Each side of a moving gantry needs a base that joins guide, drive and uprights: 400 a year. Datum: rail centreline (x, outward), mid-length (y), top of the guide blocks (z).

Two blocks at y = ±112 have M5 threads, 32 mm apart in x and 36 in y. Two uprights, 12 x 120 mm, stand on top at x = -18 and 140, with M6 screws at y = 0 and ±45 and 6 mm dowels at ±22.

A pinion housing enters from below at x = 63.5, y = 0: 42 mm spigot, four M5 on a 53 mm circle. A servo hangs at x = 100.5, y = 101.7: 80 mm flange, 70 mm pilot, M6 on 90 mm, 35 mm shaft. Its 22 mm pulley must run at z = 23 to 45, with 3 mm of belt adjustment.

The base also takes an M8 x 1 position sensor at x = 24, y = -66, cables through a 22 mm hole at x = 132, y = -75, and a belt guard on two M4 posts at x = 30, y = 70 and x = 113, y = -49. A shoe stands on top at each end, with M5 screws at x = -12, 12 and 110, y = ±152.

Rack force peaks at 1,290 N at x = 48.5; end buffers push with about 3 kN. Keep within x = -28 to 170.

Guide, pinion and motor have to keep their places to one another, so one milled plate carries them all. It is 6061-T6, 170 x 320 x 20 mm, anodised, about 2.5 kg. Its long edges are flush with the uprights.

The motor decides the underside. On a flat face its shaft would end at z = 35, too low for the pulley. A pocket 10 mm deep lifts the flange so that the shaft ends at 45. The motor's slots are 9.6 x 6.6 mm along y, and the pocket and pilot hole leave the same room, so that it can slide to tension the belt.

The peak rack force, 48.5 mm off the rail, gives 63 N m. The blocks, 224 mm apart, take that as 280 N each. Further holes serve a position sensor, a cable, a belt guard and the end shoes.

CAD program (build123d, mm):

```python
"""Saddle."""

import math
from collections import namedtuple
from build123d import *

RIGHT = (1, 0, 0)
BACK = (0, 1, 0)
UP = (0, 0, 1)
DOWN = (0, 0, -1)
CUT = Mode.SUBTRACT
SIDES = (1, -1)
TIGHT = 0.01
SHEET = 1.5
GIRDER_TOP = 730
Guide = namedtuple("Guide", "width height pitch screw seat block_w block_l block_h holes")
HG20 = Guide(20, 17.5, 60, 5, 9, 44, 77.5, 30, (36, 32))  # HGR20 rail with HGH20CA block
RAIL_X = 910
RAIL_PAD_BAR = 30
PAD_GRIND = 0.3
RAIL_Z = GIRDER_TOP + RAIL_PAD_BAR - PAD_GRIND
MODULE = 1.5
PINION_TEETH = 20
PINION_R = MODULE * PINION_TEETH / 2
RACK_X = 958.5  # pitch line
Y_CENTRES = 108.2
TAKE_UP = 3  # the motor slides so far to tension its belt
CARTRIDGE_D = 42
CARTRIDGE_BOLTS = 53
Servo = namedtuple("Servo", "flange pilot bolts screw lug shaft reach length")
SERVO_750 = Servo(80, 70, 90, 6, 8, 19, 35, 120)
GANTRY_Z = 940
DOWEL_D = 6
SADDLE_X, SADDLE_L, PLATE_T, Y_BLOCKS = (-24, 146), 320, 20, 112  # x from the rail
SADDLE_Z = RAIL_Z + HG20.block_h
MOTOR_SINK, MOTOR_ANGLE, SADDLE_PORT = 10, 70, (132, -75)
CHEEK_T = 12
CHEEK_H = GANTRY_Z - SADDLE_Z - PLATE_T
CHEEKS_X = (SADDLE_X[0] + CHEEK_T / 2, SADDLE_X[1] - CHEEK_T / 2)
GUARD_H = 35
GUARD_POSTS = [(30, 70), (113, -49)]
SHOE_T = 16
Y_SENSOR = (24, -66)
Turned = namedtuple("Turned", "outside inside chamfer", defaults=([], 0.5))
CARTRIDGE = Turned([(41.97, 0, 20), (64, 20, 28), (41.97, 28, 48)], [(27, 0, 2), (32 - TIGHT, 2, 44), (33.7, 44, 45.3), (32 - TIGHT, 45.3, 48)])


def span(size, middle=0):
    return middle - size / 2, middle + size / 2


def facing(way, points):
    """A place at each point, with its z along way."""
    return [Plane(p, x_dir=BACK if abs(way[0]) > 0.9 else RIGHT, z_dir=way).location for p in points]


def corners(x, y, z=0, at=(0, 0)):
    return [(at[0] + i * x / 2, at[1] + j * y / 2, z) for i in SIDES for j in SIDES]


def circle(d, angles, z=0, at=(0, 0)):
    return [(at[0] + d / 2 * math.cos(math.radians(a)), at[1] + d / 2 * math.sin(math.radians(a)), z) for a in angles]


def within(frames, places):
    return [frame * place for frame in frames for place in places]


HERE = Location()
ALONG_Y = Rot(Z=90)
DIAGONALS = (45, 135, 225, 315)
CHEEKS = [Pos(x, 0, PLATE_T) for x in CHEEKS_X]
SHOES = [Pos(0, s * (SADDLE_L - SHOE_T) / 2, PLATE_T) for s in SIDES]
CHEEK_DOWELS = [Pos(0, -22, 0), Pos(0, 22, 0), Pos(0, 35, CHEEK_H)]
Y_BLOCK_SEATS = [Pos(0, s * Y_BLOCKS, -HG20.block_h) * ALONG_Y for s in SIDES]
Y_CARTRIDGE = Pos(RACK_X + PINION_R - RAIL_X, 0, -CARTRIDGE.outside[1][2])
Y_MOTOR = Pos(circle(2 * Y_CENTRES, [MOTOR_ANGLE], MOTOR_SINK, (Y_CARTRIDGE.position.X, 0))[0]) * Rot(Z=-90)
CAP = "ISO4762"
BUTTON = "ISO7380"
Thread = namedtuple("Thread", "pitch clearance head key button")
METRIC = {3: Thread(0.5, 3.4, 5.5, 2.5, 5.7), 4: Thread(0.7, 4.5, 7, 3, 7.6), 5: Thread(0.8, 5.5, 8.5, 4, 9.5),
          6: Thread(1, 6.6, 10, 5, 10.5), 8: Thread(1.25, 9, 13, 6, 14), 10: Thread(1.5, 11, 16, 8, 17.5), 12: Thread(1.75, 13.5, 18, 10, 21)}


class Screws(namedtuple("Screws", "standard d length seats")):
    def on(self, *frames):
        """The same screws in each of these frames."""
        return self._replace(seats=within(frames, self.seats))

    def seen_from(self, frame):
        return self.on(frame.inverse())

    def plus(self, more):
        return self._replace(seats=self.seats + more.seats)


def block_screws(guide, grip, length):
    return Screws(CAP, guide.screw, length, facing(UP, corners(*guide.holes, guide.block_h + grip)))


def servo_screws(servo, length):
    return Screws(CAP, servo.screw, length, facing(DOWN, circle(servo.bolts, DIAGONALS, -servo.lug)))


SHOE_SCREWS = Screws(CAP, 5, 40, [Pos(x, 0, 30) for x in (-12, 12, 110)])
SADDLE_SCREWS = block_screws(HG20, PLATE_T, 25).on(*Y_BLOCK_SEATS)
Y_MOTOR_SCREWS = servo_screws(SERVO_750, 25).on(Y_MOTOR)
GUARD_SCREWS = Screws(BUTTON, 4, 8, [Pos(*at, PLATE_T + GUARD_H + SHEET) for at in GUARD_POSTS])
CHEEK_SCREWS = Screws(CAP, 6, 35, facing(DOWN, [(0, y, -PLATE_T) for y in (-45, 0, 45)]))
Y_CARTRIDGE_SCREWS = Screws(CAP, 5, 20, facing(DOWN, circle(CARTRIDGE_BOLTS, DIAGONALS, CARTRIDGE.outside[1][1])))


def slab(x, y, z, radius, mode=Mode.ADD, plane=Plane.XY):
    """A block whose corners are rounded as seen along the plane's z."""
    with BuildSketch(plane.offset(min(z)), mode=Mode.PRIVATE) as outline:
        with Locations((sum(x) / 2, sum(y) / 2)):
            RectangleRounded(abs(x[1] - x[0]), abs(y[1] - y[0]), radius)
    extrude(outline.sketch, amount=abs(z[1] - z[0]), dir=plane.z_dir, mode=mode)


def boss(d, z, places=(HERE,), mode=Mode.ADD):
    """A cylinder between two heights at each place."""
    with Locations(*places), Locations((0, 0, sum(z) / 2)):
        Cylinder(d / 2, abs(z[1] - z[0]), mode=mode)


def bore(d, z, places=(HERE,)):
    boss(d, z, places, CUT)


def clearance(screws, sunk=0):
    """Clearance holes, counterbored so far above the seat."""
    bore(METRIC[screws.d].clearance, (-screws.length, 0), screws.seats)
    if sunk:
        bore(METRIC[screws.d].head + 1, (0, sunk), screws.seats)


def tapped(screws, past=None):
    """Tapped holes that go three and a half pitches past the screws' tips."""
    bore(screws.d, (-screws.length - (3.5 * METRIC[screws.d].pitch if past is None else past), 0), screws.seats)


def slots(screws, length, width, turn=0):
    """Slots under the screws' seats, along their x or turned from it."""
    for seat in screws.seats:
        with BuildSketch(Plane(seat), mode=Mode.PRIVATE) as outline:
            SlotOverall(length, width, rotation=turn)
        extrude(outline.sketch, amount=-screws.length, mode=CUT)


MOTOR_SLOT = (METRIC[6].clearance + TAKE_UP, METRIC[6].clearance)

x, y, _ = Y_MOTOR.position
with BuildPart() as saddle:
    slab(SADDLE_X, span(SADDLE_L), (0, PLATE_T), 4)
    slab(span(SERVO_750.flange + 4, x), span(SERVO_750.flange + 4 + TAKE_UP, y), (0, MOTOR_SINK), 7, CUT)
    bore(SERVO_750.pilot + TAKE_UP + 1, (0, PLATE_T), [(x, y)])
    bore(GUARD_SCREWS.d, (PLATE_T - 11, PLATE_T), GUARD_POSTS)
    bore(CARTRIDGE_D, (0, 60), [Y_CARTRIDGE])
    bore(8, (0, PLATE_T), [Y_SENSOR])
    bore(22, (0, PLATE_T), [SADDLE_PORT])
    clearance(SADDLE_SCREWS)
    clearance(CHEEK_SCREWS.on(*CHEEKS))
    bore(DOWEL_D + 2 * TIGHT, (-PLATE_T, 0), within(CHEEKS, CHEEK_DOWELS[:2]))
    tapped(SHOE_SCREWS.on(*SHOES))
    tapped(Y_CARTRIDGE_SCREWS.on(Y_CARTRIDGE), past=PLATE_T)
    slots(Y_MOTOR_SCREWS, *MOTOR_SLOT)

result = saddle.part
```
